- Body of an electric cylinder, nominal width 65 mm; it guides the piston and carries the front cap. Datum: foot face and bore axis.
- Piston: runs on 49.9 mm bands. Its front face parks at 76, travels 280 and must stop 17 short of the barrel's top.
- Two keys on the piston, front and back, 9.96 mm wide and reaching to radius 27.7, take 4.5 N m.
- Bearing block at the foot and cap at the top: spigots 50.47 mm across, 6 and 11 mm long. Each end has four M5 screws on a 55 mm square, reaching 10.3 mm in at the foot and 9 mm at the top.
- O-rings, 58 x 2 mm, seal on both end faces.
- Grease nipple M6 at 150 in front, breather M5 at 18 behind; each has 4 mm of thread in the wall.
- The user's drop-in switches, 5 mm wide, sit outside.
- End stop: about 6,000 N on the cap, passed on to the foot screws. Dusty hall.
- Yearly need: 1,200.

Length follows from the piston: 76 + 280 + 17 = 373 mm. Nearly everything else runs the full length, and 1,200 a year pay for a die, so the barrel is extruded in 6063-T6, drawn to size, sawn, milled at the ends and clear anodised.

The section is 65 mm square with a 50 mm bore. Two grooves, 10.2 mm wide, guide the keys. Their floors lie at radius 28, which leaves 4.5 mm of wall for the nipple and breather threads. Each face has two T-slots, 5.2 mm at the mouth. The corner ports come out of the die at 4.2 mm and need only tapping, 12 mm deep. The cap's 6,000 N puts 1,500 N on each screw: over 9 mm of thread, 1,500 / (π x 4.2 x 9) = 13 MPa of shear.

Both ends get a 50.5 mm H7 register, 12 mm long, bored with the barrel held on a mandrel that expands in the bore, so it is true to the bore. A cone at the mouth and a ramp behind the register close the piston's bands as the barrel slides on.

The model, in CadQuery:

```python
"""Barrel, its foot face on z = 0. NIPPLE_Z and BREATHER_Z count from the bearing block's underside, BLOCK_H lower."""

import cadquery as cq

LEAD_IN = 1  # height of the entry cones and ramps, and flare of the groove flanks
TAP_DRILL = {3: 2.5, 4: 3.3, 5: 4.2, 6: 5, 10: 8.5}
BARREL_W, BARREL_L, BARREL_R = 65, 373, 5
BORE = 50  # a cylinder profile, drawn after extrusion to H11 in bore and guide grooves
REGISTER_D, REGISTER_L = 50.5, 12  # H7 in both ends, true to the bore, for the spigots; a ramp leads on into the bore
TIE_PITCH, TIE_M = 55, 5  # the four corner screws
TIE_TAP = 12
SLOT_PITCH, SLOT_MOUTH = 40, 5.2  # two T-slots in each face, for drop-in cylinder switches 5 wide such as Festo SMT-8M
SLOT_W, SLOT_LIP, SLOT_DEPTH, SLOT_R = 6.5, 1.3, 4.8, 0.3
GROOVE_W, GROOVE_FLOOR = 10.2, 28  # guide grooves in the bore, behind nipple and breather
NIPPLE_Z = 182
NIPPLE_M = 6
BREATHER_Z = 50
BREATHER_M = 5
BLOCK_H = 32
TIE_HOLES = [(x * TIE_PITCH / 2, y * TIE_PITCH / 2) for x, y in ((1, 1), (-1, 1), (-1, -1), (1, -1))]


def four_sides(corners):
    """One side of a square outline, repeated round the axis."""
    out = []
    for _ in range(4):
        out += corners
        corners = [(-y, x) for x, y in corners]
    return out


def sensor_slot(x):
    face = -BARREL_W / 2
    flank = [(SLOT_MOUTH / 2, face), (SLOT_MOUTH / 2, face + SLOT_LIP), (SLOT_W / 2, face + SLOT_LIP), (SLOT_W / 2, face + SLOT_DEPTH)]
    return [(x - u, y) for u, y in flank] + [(x + u, y) for u, y in flank[::-1]]


BARREL_OUTLINE = four_sides([(-BARREL_W / 2, -BARREL_W / 2), *sensor_slot(-SLOT_PITCH / 2), *sensor_slot(SLOT_PITCH / 2)])


def barrel_section():
    """The extruded section: sensor slots outside, a round bore, four screw ports."""
    slot_end = SLOT_PITCH / 2 + SLOT_W / 2
    return (
        cq.Sketch()
        .polygon([*BARREL_OUTLINE, BARREL_OUTLINE[0]])
        .vertices()
        .filter(lambda v: min(abs(v.X), abs(v.Y)) > slot_end + 1)
        .fillet(BARREL_R)
        .reset()
        .vertices()
        .filter(lambda v: min(abs(v.X), abs(v.Y)) < slot_end + 1)
        .fillet(SLOT_R)
        .reset()
        .circle(BORE / 2, mode="s")
        .push(TIE_HOLES)
        .circle(TAP_DRILL[TIE_M] / 2, mode="s")
        .reset()
    )


def barrel_mouth():
    """The room that is cut into one end, below z = 0: entry cone, register and ramp, and flared flanks on the guide grooves."""
    register = (
        cq.Workplane("XZ")
        .polyline([
            (0, 0),
            (0, -REGISTER_L - LEAD_IN),
            (BORE / 2, -REGISTER_L - LEAD_IN),
            (REGISTER_D / 2, -REGISTER_L),
            (REGISTER_D / 2, -LEAD_IN),
            (REGISTER_D / 2 + LEAD_IN, 0),
        ])
        .close()
        .revolve(360, (0, 0, 0), (0, 1, 0))
    )
    flare = (
        cq.Workplane("XZ")
        .polyline([
            (-GROOVE_W / 2 - LEAD_IN, 0),
            (GROOVE_W / 2 + LEAD_IN, 0),
            (GROOVE_W / 2 - LEAD_IN, -2 * LEAD_IN),
            (-GROOVE_W / 2 + LEAD_IN, -2 * LEAD_IN),
        ])
        .close()
        .extrude(GROOVE_FLOOR, both=True)
    )
    return register.union(flare)


grooves = cq.Workplane("XY").rect(GROOVE_W, 2 * GROOVE_FLOOR).extrude(BARREL_L).edges("|Z").fillet(SLOT_R)
mouth = barrel_mouth()
top_taps = cq.Workplane("XY", origin=(0, 0, BARREL_L)).pushPoints(TIE_HOLES).circle(TIE_M / 2).extrude(-TIE_TAP)
foot_taps = cq.Workplane("XY").pushPoints(TIE_HOLES).circle(TIE_M / 2).extrude(TIE_TAP)
nipple = cq.Workplane("XZ", origin=(0, 0, NIPPLE_Z - BLOCK_H)).circle(NIPPLE_M / 2).extrude(BARREL_W)
breather = cq.Workplane("XZ", origin=(0, 0, BREATHER_Z - BLOCK_H)).circle(BREATHER_M / 2).extrude(-BARREL_W)

result = (
    cq.Workplane("XY")
    .placeSketch(barrel_section())
    .extrude(BARREL_L)
    .cut(grooves)
    .cut(mouth.translate((0, 0, BARREL_L)))
    .cut(mouth.rotate((0, 0, 0), (1, 0, 0), 180))
    .cut(top_taps)
    .cut(foot_taps)
    .cut(nipple)
    .cut(breather)
)
```
